- Stands still on a robot's shoulder while a motor pinion walks round it and so rolls the arm about its length.
- Pinion: 9 teeth, module 0.3, 20°, shift +0.35, centres 8.25 mm apart. The ratio must be at least 5:1.
- Shaft: 4 mm, with a flat 1.6 mm from the axis.
- Datum: face of the shaft's ball bearing, inner ring 5.2 mm across. The shaft's shoulder is 3.4 mm from it, a cap that turns with the arm 3.65 mm. The pinion's coupling, 4 mm across and in line with the pinion, stands 0.3 mm out from the datum toward the teeth.
- The arm's cover passes 7.4 mm from the axis.
- Torque: 0.48 N m rated, 0.72 peak.
- Greased, behind a single seal in a wet place.
- 100 a year.

The cover, 7.4 mm from the axis, sets the size. With 46 teeth and a shift of −0.35 the tips reach 7.1 mm, and the ratio is 5.11:1. The shift also cancels the pinion's, so the centres stay at 8.25 mm.

At 0.48 N m the teeth carry 0.48 / 0.0069 = 70 N. The 3.4 mm between shoulder and bearing is split into 3 mm of teeth and a hub of 0.4 mm. The hub is 5.1 mm across, so it bears on the inner ring alone and keeps the teeth off the parts that turn round them, the nearest of which, the pinion's coupling, is 0.1 mm away. On the other side the cap is 0.25 mm away.

Only one seal keeps the fluids out, so the gear is hobbed from 420 stainless and hardened. A broached D-bore holds it against turning on the shaft.

CAD program (build123d, mm):

```python
"""Roll gear. Z = 0 is the teeth's face on the hub's side; the bearing's face, the datum, lies at Z = -0.4, and the cap is above."""

import math
from collections import namedtuple
from build123d import *

UP = (0, 0, 1)
DOWN = (0, 0, -1)
LEAD = 0.3
BOND = 0.03  # play of a bonded seat
BACKLASH = 0.08
Gear = namedtuple("Gear", "module teeth shift width bore flat hub helix thinned topped recess", defaults=(0, 0, None, 0, BACKLASH, 0, None))
FLAT4 = 1.6
ROLL_GEAR = Gear(0.3, 46, -0.35, 3, 4, FLAT4, (5.1, 0.4))


def pitch_radius(gear):
    return gear.module * gear.teeth / 2 / math.cos(math.radians(gear.helix))


def polar(origin, distance, angle):
    return origin[0] + distance * math.cos(math.radians(angle)), origin[1] + distance * math.sin(math.radians(angle))


def drill_point(d):
    return d / 2 / math.tan(math.radians(59))


Round = namedtuple("Round", "outside inside", defaults=(None,))


def turned(shape, on=Plane.XY, mode=Mode.ADD):
    """Revolves an outline about the Z of a plane."""
    inside = shape.inside or [(0, shape.outside[0][1]), (0, shape.outside[-1][1])]
    corners = [*shape.outside, *inside[::-1]]
    corners = [p for p, q in zip(corners, corners[1:] + corners[:1]) if math.dist(p, q) > 1e-6]
    revolve(Face(Wire.make_polygon([on.from_local_coords((r, 0, z)) for r, z in corners])), Axis(on.origin, on.z_dir), mode=mode)


def bore(at, way, *lengths, lead=LEAD, point=False, through=False):
    """A stepped hole through (diameter, depth) steps, with a lead-in; through: one at the far end as well."""
    outline, start = [], 0
    for d, depth in lengths:
        outline, start = outline + [(d / 2, start), (d / 2, depth)], depth
    (first, _), (last, _) = outline[0], outline[-1]
    if lead:
        outline[:1] = [(first + lead, 0), (first, lead)]
    if through and lead:
        outline[-1:] = [(last, start - lead), (last + lead, start)]
    if point:
        outline.append((0, start + drill_point(2 * last)))
    turned(Round(outline), Plane(at, z_dir=way), Mode.SUBTRACT)


def post(at, way, d, length, mode=Mode.ADD):
    turned(Round([(d / 2, 0), (d / 2, length)]), Plane(at, z_dir=way), mode)


def keyed_hole(d, flat, both=False):
    """A broached hole for a shaft with a flat toward +X, or with two flats."""
    with BuildSketch() as outline:
        Circle((d + BOND) / 2)
        with Locations(*[(side * (flat + BOND / 2 + d / 2), 0) for side in ((1, -1) if both else (1,))]):
            Rectangle(d, 2 * d, mode=Mode.SUBTRACT)
    return outline.sketch


def flank(radius, teeth, module, thinned, shift=0, angle=math.radians(20), topped=0):
    """Radius and half angle of a tooth at its root, on the involute's middle, and at its tip."""
    base, root, tip = radius * math.cos(angle), radius + module * (shift - 1.25), radius + module * (shift + 1 - topped)
    involute = lambda a: math.tan(a) - a
    half = (math.pi / 2 + 2 * shift * math.tan(angle) - thinned) / teeth + involute(angle)
    return [(r, math.degrees(half - involute(math.acos(min(base / r, 1))))) for r in (root, (max(base, root) + tip) / 2, tip)]


def tooth_outline(gear, lapped=0):
    """The gear across its axis, a tooth on +X; lapped: so much is taken off each flank above the root."""
    angle = math.atan(math.tan(math.radians(20)) / math.cos(math.radians(gear.helix)))
    side, edges = flank(pitch_radius(gear), gear.teeth, gear.module, gear.thinned, gear.shift, angle, gear.topped), []
    side[1:] = [(r, a - math.degrees(lapped / pitch_radius(gear))) for r, a in side[1:]]
    for k in range(gear.teeth):
        rise, fall, onward = ([polar((0, 0), r, 360 * (k + n) / gear.teeth + way * a) for r, a in side] for n, way in ((0, -1), (0, 1), (1, -1)))
        edges += [Edge.make_three_point_arc(*rise), Edge.make_line(rise[2], fall[2]), Edge.make_three_point_arc(*fall[::-1]), Edge.make_line(fall[0], onward[0])]
    return Face(Wire(edges))


def teeth(gear, start=0):
    """The toothed rim from start along Z; a helical tooth lies on +X at half its width."""
    outline = Plane.XY.offset(start) * tooth_outline(gear)
    if gear.helix:
        twist = math.degrees(gear.width * math.tan(math.radians(gear.helix)) / pitch_radius(gear))
        add(Solid.extrude_linear_with_rotation(outline.rotate(Axis.Z, -twist / 2), (0, 0, start), (0, 0, gear.width), twist))
    else:
        extrude(outline, gear.width, dir=UP)


gear = ROLL_GEAR
both = False

hub = gear.hub[1] if gear.hub else 0
with BuildPart() as wheel:
    teeth(gear)
    if hub:
        post((0, 0, 0), DOWN, *gear.hub)
    if gear.flat:
        extrude(Plane.XY.offset(-hub) * keyed_hole(gear.bore, gear.flat, both), gear.width + hub, mode=Mode.SUBTRACT)
    else:
        bore((0, 0, 0), UP, (gear.bore + BOND, gear.width), lead=0)
    if gear.recess:
        bore((0, 0, gear.width), DOWN, gear.recess, lead=0)

result = wheel.part
```
